The right side of a rover's controller case, 10,000 a year. It carries part of the frame and gives access to a memory card and a USB socket. Sizes in mm: x along the case from its middle, y height, z out from the centre plane.
- Opening in the case: x ±51.8, y 12.2 to 48, with lower corners cut at 45 degrees from (±41.7, 12.2). It is open at the top, where the lid closes it. Behind each upright edge is a groove from z 28.8 to 30.4.
- Circuit board: reaches z 34.1 between x -24 and 9, underside at y 25.
- microSD card, 11 × 1, at (0, 24), pushed and pulled by finger. Mini-B USB plug at (-17, 28.6).
- Frame pins, 4.8 across, at (±32, 28), (±32, 36), (±32, 44), (±24, 44), (±16, 44). Collars 5.8 across sink 0.7 into the outer face; 5.6 lips hook 7.0 behind it.
- A pupil may lift the rover by one upright: 14 N on the pins at (-32, 28) and (-32, 44).

The panel slides down into the case, so it has a tongue on each upright edge, 1.3 mm thick, that runs in the groove. No screws are needed. The main sheet is 1.4 mm thick and clears the opening by 0.2 mm.

The board reaches z 34.1, so the middle of the panel stands out as a hollow field with its face at z 35.9. A 1.6 mm wall leaves 0.2 mm before the board's edge. The field is closed below and above that edge, so the panel is first pushed onto the board from the side, and the two slide down into the case together.

Ten pin holes of 4.9 mm lie in two solid L-shaped pads, 7.4 mm wide. The pads are 7.0 mm deep, so the pins' lips hook directly behind them. The joined pads spread the lifting load over the panel.

The card's slot is 12.5 × 2.2 mm, in a scoop 0.6 mm deep that gives a finger room. The USB slot is 8.6 × 4.8 mm. It is moulded in ABS, a tough plastic for a case that gets dropped.

The part in CadQuery (millimetres):

```python
"""Brick card side."""

import math
import cadquery as cq

BEAM_W, BEAM_T = 7.4, 7.8
HOLE, SINK, SINK_DEPTH = 4.9, 6.0, 0.8  # pin hole and its counterbores
DRAFT = 0.75
SLOPE = math.tan(math.radians(DRAFT))

BRICK_L = 110
BRICK_FLOOR = 9
BRICK_KNEE = 21
BRICK_TOP = 48
BRICK_WALL = 1.6
BORDER = 3.2
SIDE_FIELD, SIDE_FACE, SIDE_BOSS = (30.2, 31.6), 35.9, 28.9  # distances from the middle
SIDE_HOLES = [(way * x, z) for way in (1, -1) for x, z in ((32, 28), (32, 36), (32, 44), (24, 44), (16, 44))]
MAIN_BOARD_Z, MAIN_BOARD_T = 25, 1.6
USB_X = 17


def both_halves(half):
    """The closed, symmetric outline from its right half, listed from the top down."""
    points = [(-x, y) for x, y in half] + half[::-1]
    return points + points[:1]


def level(z):
    return cq.Workplane("XY", origin=(0, 0, z))


def pin_hole(length=BEAM_T):
    """Cutter for a pin hole with both counterbores."""
    r, s, end = HOLE / 2, SINK / 2, length / 2
    half = [(r + (end - SINK_DEPTH) * SLOPE, end - SINK_DEPTH), (s, end - SINK_DEPTH), (s + SLOPE, end + 0.1), (0, end + 0.1)]
    profile = [*[(x, -z) for x, z in half[::-1]], (r, 0), *half]
    return cq.Workplane("XZ").polyline(profile).close().revolve(360, (0, 0, 0), (0, 1, 0))


def brick_profile(less=0.0, top=60.0, lean=0.0):
    """The side view, drawn in by less."""
    x, run, knee = BRICK_L / 2 - less, BRICK_KNEE - BRICK_FLOOR, BRICK_KNEE + less * (math.sqrt(2) - 1)
    half = [(x, top), (x - lean, knee), (BRICK_L / 2 - run - less * (math.sqrt(2) - 1), BRICK_FLOOR + less)]
    return cq.Sketch().polygon(both_halves(half))


def side_plate():
    bottom = BRICK_FLOOR + BORDER + 0.2
    half = [(38, BRICK_TOP), (38, 25), (33.5, 20.5), (29, 20.5), (29, bottom), (12, bottom), (12, 20.5)]
    return cq.Sketch().polygon(both_halves(half)).vertices().fillet(0.6)


def side_room():
    """The side plate's outline, drawn in by the wall; only its inward corners are round."""
    w = BRICK_WALL
    bevel = w * (math.sqrt(2) - 1)
    bottom = BRICK_FLOOR + BORDER + 0.2 + w
    half = [
        (38 - w, BRICK_TOP - w),
        (38 - w, 25 + bevel),
        (33.5 - bevel, 20.5 + w),
        (29 - w, 20.5 + w),
        (29 - w, bottom),
        (12 + w, bottom),
        (12 + w, 20.5 + w),
    ]
    inward = cq.selectors.BoxSelector((-29, 20.5, -1), (29, 24, 1))
    return cq.Sketch().polygon(both_halves(half)).vertices(inward).fillet(0.6 + w)


def brick_side():
    """x along the brick, y up, z outward."""
    inner, outer = SIDE_FIELD
    part = level(inner).placeSketch(brick_profile(BORDER + 0.2, BRICK_TOP, 0.3)).extrude(outer - inner)
    for way in (1, -1):
        boss = (
            level(SIDE_BOSS)
            .center(way * 50.4, (BRICK_KNEE + 3 + BRICK_TOP) / 2)
            .rect(4.8, BRICK_TOP - BRICK_KNEE - 3)
            .extrude(inner - SIDE_BOSS)
        )
        part = part.union(boss)
    part = part.union(level(outer).placeSketch(side_plate()).extrude(SIDE_FACE - outer, taper=DRAFT))
    part = part.cut(level(inner).placeSketch(side_room()).extrude(SIDE_FACE - BRICK_WALL - inner, taper=DRAFT))

    depth = SIDE_FACE - 1 - SIDE_BOSS
    for way in (1, -1):
        upright = level(SIDE_FACE - 1).center(way * 32, 36).slot2D(16 + BEAM_W, BEAM_W, 90).extrude(-depth, taper=DRAFT)
        across = level(SIDE_FACE - 1).center(way * 24, 44).slot2D(16 + BEAM_W, BEAM_W).extrude(-depth, taper=DRAFT)
        part = part.union(upright.union(across))

    cutter = pin_hole()
    for x, y in SIDE_HOLES:
        part = part.cut(cutter.translate((x, y, SIDE_FACE - BEAM_T / 2)))
    return part


def make_card_side():
    # the right side has the slots for a microSD card, which stands 2 mm out of its scoop, and for a mini-B USB plug
    card_slot = level(SIDE_FACE).center(0, MAIN_BOARD_Z - 1).box(12.5, 2.2, 2 * BRICK_WALL + 0.2)
    scoop = (
        level(SIDE_FACE)
        .center(0, MAIN_BOARD_Z + 0.1)
        .placeSketch(cq.Sketch().rect(16, 7.8).vertices().fillet(2.5))
        .extrude(-0.6, taper=30)
    )
    usb_slot = (
        level(SIDE_FACE)
        .center(-USB_X, MAIN_BOARD_Z + MAIN_BOARD_T + 2)
        .box(8.6, 4.8, 2 * BRICK_WALL + 0.2)
    )
    return brick_side().cut(card_slot).cut(scoop).cut(usb_slot)


result = make_card_side()
```
